The wearer of a prosthetic hand presses this lever with one finger to unlock the hand from the forearm. Heights are from the underside of the wrist plate, and distances back from the wrist's axis.

- It must raise a round locking sleeve by 2.1 mm, at any turn of the wrist, against 5 to 8 N. The sleeve is 33 mm across; its flange is 36 mm, with its underside at height -3.1.
- It pivots on two 2.01 mm pins, 8.3 mm back at height 3.5. They stand 2 mm out of flats that are 36.2 mm apart.
- Three 5 mm plungers on a 13.4 mm radius, two of them at the back, reach up to height 12.
- The hand's shell is 47 by 43 mm inside. Its back lies 24 mm from the axis, with a slot 12.5 mm wide from height 8.5 to 16.2.
- The socket's mouth below is 42 mm across and 5 mm deep.
- Finger force: 8 N at most.
- 200 a year.

The sleeve turns past the lever, so the lever has to lift it evenly from both sides by its round flange. That makes a fork: two cheeks outside the flats, joined by a yoke round the back of the plungers. Sintered PA12 gives this shape in one piece without a mould.

The toes reach under the flange with 0.2 mm of play. Their tips lie 8.3 mm in front of the pivot, so a turn of 14.5° raises them 2.3 mm and the sleeve 2.1 mm. The knob is pressed about 16 mm behind the pivot, which needs 8 x 8.3 / 16 = 4.2 N plus friction.

Each toe carries 4 N at up to 1.6 mm from its cheek. On a section 3 mm wide and 1.4 mm high, that is 6.5 MPa. The yoke clears the plungers by 0.4 mm. The knob is 12 mm wide and stands about 2 mm out of the back.

CAD program (FreeCAD, mm):

```python
"""Release lever. Its knob stands out of the hand's back. Pushed 4.4 mm toward the arm with 5 N, it lifts the locking sleeve (CAGE below) at any turn of the wrist.

Z is the wrist's axis, with the underside of the wrist plate at Z = 17.5; +Y points to the hand's back.
"""

import math
import FreeCAD as App
import Part
from FreeCAD import Vector

LINK_PIN = 2.01
SIDE = 0.1
PRINT_GAP = 0.25
PRESS = 0.01
LINK_SEAT = LINK_PIN - PRESS
SIDES = (1, -1)
CAGE_D = 33
CAGE_TOP = 15.4
CAGE_FLANGE, CAGE_FLANGE_Z = 36, CAGE_TOP - 1  # it lies in the socket's mouth, 42 across and 5 deep, with the lever's toes
LEVER_PIVOT = (8.3, 21)
LEVER_T = 1.8
PLATE_FLAT = CAGE_FLANGE / 2 + SIDE
TOE_Y, TOE_Z, YOKE_Z, KNOB_W, KNOB_Y, KNOB_Z = (0, 3), (12.8, CAGE_FLANGE_Z - 0.2), (26.8, 30.3), 12, (17, 26), (30.7, 33.7)
DETENT_R = 13.4
PLUNGER_D = 5


def box(x, y, z):
    """A block between pairs of coordinates; one number is a width about zero."""
    spans = [sorted(v) if isinstance(v, tuple) else (-v / 2, v / 2) for v in (x, y, z)]
    return Part.makeBox(*(b - a for a, b in spans), Vector(*(a for a, _ in spans)))


def outline(*corners):
    """The face inside a band laid anticlockwise round (y, z, radius) at X = 0; a negative radius is hollow, none is sharp."""
    corners = [(Vector(0, c[0], c[1]), c[2] if len(c) > 2 else 0) for c in corners]
    following = corners[1:] + corners[:1]
    lines = []
    for (a, ra), (b, rb) in zip(corners, following):
        heading = math.atan2((b - a).z, (b - a).y) + math.asin((ra - rb) / (b - a).Length)
        out = Vector(0, math.sin(heading), -math.cos(heading))
        lines.append((a + out * ra, b + out * rb))
    edges = []
    for (a, b), (c, _), (centre, r) in zip(lines, lines[1:] + lines[:1], following):
        edges.append(Part.LineSegment(a, b).toShape())
        if (c - b).Length > 1e-6:
            middle = (b - centre) + (c - centre)
            middle.normalize()
            edges.append(Part.Arc(b, centre + middle * abs(r), c).toShape())
    return Part.Face(Part.Wire(edges))


inside, (low, high), (y, z), eye = PLATE_FLAT + PRINT_GAP, YOKE_Z, LEVER_PIVOT, 2.2

# the yoke passes between plungers and shell
ellipse = Part.Ellipse(Vector(0, 0, low), 21.8, 19).toShape()
yoke = Part.Face(Part.Wire([ellipse])).extrude(Vector(0, 0, high - low))
yoke = yoke.cut(Part.makeCylinder(DETENT_R + PLUNGER_D / 2 + 0.4, high - low, Vector(0, 0, low)))
yoke = yoke.common(box(2 * (inside + LEVER_T), (TOE_Y[1], TOE_Y[1] + 20), YOKE_Z))
yoke = yoke.cut(box(KNOB_W, KNOB_Y, YOKE_Z))  # the knob's root fills this seat

# cheeks
cheek = outline((TOE_Y[0], TOE_Z[0]), (TOE_Y[1], TOE_Z[0]), (TOE_Y[1], z - eye), (y, z, eye), (y - 1, high), (TOE_Y[1], high), (TOE_Y[0], z))
cheek = cheek.extrude(Vector(LEVER_T, 0, 0))
cheek = cheek.cut(Part.makeCylinder((LINK_SEAT + PRINT_GAP) / 2, LEVER_T + 2, Vector(-1, y, z), Vector(1, 0, 0)))
cheeks = [cheek.translated(Vector(way * (inside + LEVER_T / 2) - LEVER_T / 2, 0, 0)) for way in SIDES]

toes = [box((way * (CAGE_D / 2 + PRINT_GAP), way * inside), TOE_Y, TOE_Z) for way in SIDES]

# knob
(root, end), (under, top) = KNOB_Y, KNOB_Z
knob = outline((root, low), (root + 2, low), (root + 2, under - 1.5), (root + 3.5, under), (end - 1, under + 1, 1), (end - 0.6, top - 0.6, 0.6), (root, top))
knob = knob.extrude(Vector(KNOB_W, 0, 0)).translated(Vector(-KNOB_W / 2, 0, 0))

result = yoke.multiFuse(cheeks + toes + [knob]).removeSplitter()
Part.show(result)
```
